A brake's thrust plate is kept from turning by two stainless pins that slide in holes of the iron housing. Each hole needs a guide at its front end; that makes 400,000 a year.

The pin is 12 mm thick, the hole 16 mm and open at the housing's front face. The pins are fixed 114 mm apart in a steel plate that can run 300 °C hotter than the housing, and they must not bind. Each pushes sideways with about 300 N while the brake is wound back. The plate's rear comes as near as 3 mm to the housing's front face.

This spot lies outside the seals, so salt water gets in. The pin must still slide after years with little movement. The guide must not creep deeper into its hole.

Heat sets the bore. Over 114 mm, 300 °C spreads the pins by 114 x 12e-6 x 300 = 0.41 mm, or 0.2 mm each. A bore of 12.6 mm closes by up to 0.1 mm as the bush is pressed in. The 12.5 mm then left gives 0.25 mm round the pin, so it stays free, with 0.05 mm to spare for errors in the spacing of pins and holes.

Sintered bronze can't rust on to the stainless pin, and 300 N over 12 x 14 mm is under 2 MPa. The bush is 14 mm long. Its 16.1 mm seat presses into the 16 mm hole, and a 20 mm collar stops it on the housing's face. The collar is 2 mm thick, 1 mm less than the room in front of the plate.

With one collar and a straight bore, the bush can be pressed on two lower punches and needs no cutting.

The part in CadQuery (millimetres):

```python
"""Guide bush."""

import cadquery as cq

GUIDE_D = 12
GUIDE_PLAY = 0.6
GUIDE_BORE = 16
GUIDE_BUSH_L = 14
GUIDE_COLLAR = 2

GUIDE_BUSH = (GUIDE_D + GUIDE_PLAY, GUIDE_BORE + 0.1, GUIDE_BORE + 4)  # bore, seat and collar; bronze, which can't rust on to the pin

(bore, seat, collar), neck = GUIDE_BUSH, GUIDE_BUSH_L - GUIDE_COLLAR

result = (
    cq.Workplane("XY")
    .circle(seat / 2)
    .circle(bore / 2)
    .extrude(neck)
    .union(
        cq.Workplane("XY", origin=(0, 0, neck))
        .circle(collar / 2)
        .circle(bore / 2)
        .extrude(GUIDE_COLLAR)
    )
)
```
